The front wheels of a wheelchair have a ring of soft-treaded rollers round an open hub. A cover must hide the hub and its axle nut, and come off by hand for service.

Datum: the wheel's centre; distances are outboard from its middle plane unless stated.

- The hub's web lies between 15 mm inboard and 6 mm outboard. It has nine 18 mm through holes, evenly spaced on a 70 mm circle. Its outer face is 96 mm across. A 46 mm boss in the middle runs from 27 mm inboard to 10 mm outboard.
- The axle ends at 28 mm.
- The large rollers are 62 mm in diameter. Their axes lie in the middle plane, 96 mm from the centre. They spin freely and must not be touched.
- The wheel turns at up to 90 rpm and jolts over kerbs; the cover must stay on.
- Indoor floors and wet forecourts.
- Two a chair, 100 a year.

The hub already offers 18 mm holes, so the cover snaps into three of them and needs no screws. Disc and snap pegs come as one piece when printed in PA12, which bends without cracking and needs no mould. It is then painted.

The disc is 2.5 mm thick with its inner face at 30.5 mm, which clears the axle's end by 2.5 mm. Its radius of 84 mm hides the hub and still passes the large rollers by 1.3 mm.

Each peg is a 17.6 mm tube with a 2.8 mm wall. Two crossed slits, 2 mm wide, split it into four fingers. Their barbs catch 0.6 mm behind the web. I expect each peg to let go at about 60 N, which a hand can manage; a test has to confirm it. A 21 mm collar on each peg rests on the hub's face and sets the cover's distance.

CAD program (CadQuery, mm):

```python
"""Wheel cover. Three split pegs snap through the hub's windows; each lets go at a pull of some 60 N."""

import cadquery as cq

WALL = 2.5
FRONT_X = 290
YOKE_W = 14
FRONT_HUB_X, FRONT_HUB = 263, ([(46, 12), (122, 8), (95.9, 13), (46, 4)], [(34.99, 10), (30, 17), (34.99, 10)])
COVER_PCD = 70
HUB_WINDOW = 18
COVER_R, COVER_FACE, COVER_RIM = 84, 33, 30
COVER_PEG, COVER_BARB, COVER_SLIT = (17.6, 2.8, 21), 0.6, 2  # peg: diameter, wall, collar


def spin(points):
    """Revolves a half section of (r, z) about z."""
    return cq.Workplane("XZ").polyline(points).close().revolve(360, (0, 0, 0), (0, 1, 0))


HUB_FLANGE = FRONT_X - YOKE_W / 2 - FRONT_HUB_X  # from the hub's inboard end to the face that carries the rollers' holders
HUB_FACE = HUB_FLANGE + FRONT_HUB[0][2][1]

foot, back = FRONT_HUB_X + HUB_FACE - FRONT_X, FRONT_HUB_X + FRONT_HUB[0][0][1] - FRONT_X
r, wall, collar, barb = COVER_PEG[0] / 2, COVER_PEG[1], COVER_PEG[2] / 2, HUB_WINDOW / 2 + COVER_BARB

slit = (
    cq.Workplane("XY", origin=(0, 0, back - 4))
    .box(COVER_SLIT, 2 * collar, foot - 1 - (back - 4), centered=(True, True, False))
)
split_peg = (
    spin([(r - wall, back - 4), (r - 0.4, back - 4), (barb, back - 1.2), (barb, back - COVER_BARB), (r, back + HUB_WINDOW / 2 - r), (r, foot), (collar, foot),
          (collar, COVER_FACE - 1), (collar - wall, COVER_FACE - 1), (collar - wall, foot + 3), (r - wall, foot + 1.5)])
    .cut(slit.rotate((0, 0, 0), (0, 0, 1), 45))
    .cut(slit.rotate((0, 0, 0), (0, 0, 1), -45))
)
pegs = (
    cq.Workplane("XY")
    .polarArray(COVER_PCD / 2, 60, 360, 3)
    .eachpoint(lambda loc: split_peg.val().moved(loc))
)

cover = (
    spin([(0, COVER_FACE), (COVER_R - 4, COVER_FACE), (COVER_R, COVER_RIM + 1), (COVER_R, COVER_RIM), (COVER_R - 5, COVER_RIM), (COVER_R - 6, COVER_FACE - WALL), (0, COVER_FACE - WALL)])
    .faces(">Z").edges().fillet(4)
    .union(pegs)
)

result = cover
```
